- Lens of a green signal light at the edge of a robot's round body. People should see an even patch, not single lamps.
- Heights are from the floor; left and right are as seen from outside.
- It lies in a recess 1.5 mm deep. The body round it has a radius of 197.3 mm at the recess's foot and leans inward by 0.6°.
- Below the recess the body has a shallow flat, 28 mm wide and 0.5 mm deep at its middle, which runs up to the recess's foot.
- The recess begins at 286.9 mm. The edge of a separate deck closes it at 314.3 mm.
- Its sides are parallel and slant to the left, 28 mm over 27 mm of height. Measured level, they are 28.6 mm apart.
- A rim 4 mm wide supports the lens along its foot and its left side. The deck borders the right side.
- Three green LEDs shine from about 20 mm behind.
- Indoors; wiped with cleaning agents.
- Quantity: 1,000 a year.

The recess sets the slanting outline; what remains to choose is the material, the gaps and the upper edge. I mould the lens in green, diffusing polycarbonate, which spreads three LEDs into one patch over the 20 mm behind it.

It is 1.5 mm thick and follows the body's curve and lean, so it ends flush with the surface, except at the foot: over the flat, its middle stands 0.5 mm proud. Measured level it is 28 mm wide, which leaves about 0.3 mm at each slanting side. At the foot it has 0.2 mm. It is bonded to the rim along foot and left side and needs no lugs that would cast shadows.

The upper edge stops at 313.6 mm, 0.7 mm below the deck. The mould's gate sits on that edge, and the gap gives its trimmed stub room, so it cannot lift the deck.

CAD program (build123d, mm):

```python
"""Right light, made as the mirror image of the left one. In this program left and right are the robot's own."""

from functools import cache
from math import cos, radians, sin, tan
from build123d import *

GATE_POCKET = (8, 0.7)  # room over the edge of an inlay for the vestige of its gate: width, height
BODY_R, BODY_DRAFT = 200, 0.6
SHELL_Z = 26.5
SHELL_TOP = 314
DIP_Z = 287
LIGHT_W = 28
INLAY = 1.5
DECK_GAP = 0.3
KEEP = Mode.INTERSECT


def slope(angle):
    return tan(radians(angle))


def around(r, angle):
    """The point at radius r, so many degrees from the front toward the left side."""
    return r * sin(radians(angle)), -r * cos(radians(angle))


def facing(angle, r=0):
    """An upright plane at radius r that looks outward; its y is the height above the floor."""
    return Plane((*around(r, angle), 0), x_dir=around(1, angle + 90), z_dir=around(1, angle))


def body_r(z):
    return BODY_R - (z - SHELL_Z) * slope(BODY_DRAFT)


def turned(points, mode=Mode.ADD, rounds=()):
    """Revolves an outline of (radius, z) about Z; rounds lists (point, radius)."""
    with BuildSketch(Plane.XZ, mode=Mode.PRIVATE) as section:
        Polygon(*points, align=None)
        for point, r in rounds:
            fillet(section.vertices().sort_by_distance((*point, 0))[0], r)
    return revolve(section.sketch, axis=Axis.Z, mode=mode)


def skin(outer, inner, mode=Mode.ADD, z=(0, SHELL_TOP)):
    """The layer between two depths under the body's surface."""
    return turned([(body_r(h) - depth, h) for depth, h in ((inner, z[0]), (outer, z[0]), (outer, z[1]), (inner, z[1]))], mode)


def prism(plane, points, depth, mode=Mode.ADD, corner=0, rounds=(), grow=0, taper=0):
    """An outline that goes from the plane against its normal; corner rounds all its corners, rounds lists (point, radius)."""
    with BuildSketch(plane, mode=Mode.PRIVATE) as outline:
        Polygon(*points, align=None)
        if corner:
            fillet(outline.vertices(), corner)
        for point, r in rounds:
            fillet(outline.vertices().sort_by_distance((*point, 0))[0], r)
        if grow:
            offset(amount=grow)
    return extrude(outline.sketch, amount=depth, dir=-plane.z_dir, taper=taper, mode=mode)


def light_outline(grow):
    """Outline of the left light, with parallel slanting sides."""
    lean = LIGHT_W / (SHELL_TOP - DIP_Z)
    low, high = DIP_Z - grow, SHELL_TOP + 2
    return [(u + (z - DIP_Z) * lean, z) for u, z in ((-LIGHT_W - 1.4 * abs(grow), low), (1.4 * grow, low), (1.4 * grow, high), (-LIGHT_W - 1.4 * abs(grow), high))]


@cache
def make_left_light():
    with BuildPart() as p:
        prism(facing(0, 210), light_outline(-0.1), 30)
        skin(0, INLAY, KEEP, (0, SHELL_TOP + DECK_GAP - GATE_POCKET[1]))  # its gated edge stays clear of the deck
    return p.part


part = make_left_light()

with BuildPart() as other:
    add(part)
    mirror(about=Plane.YZ, mode=Mode.REPLACE)

result = other.part
```
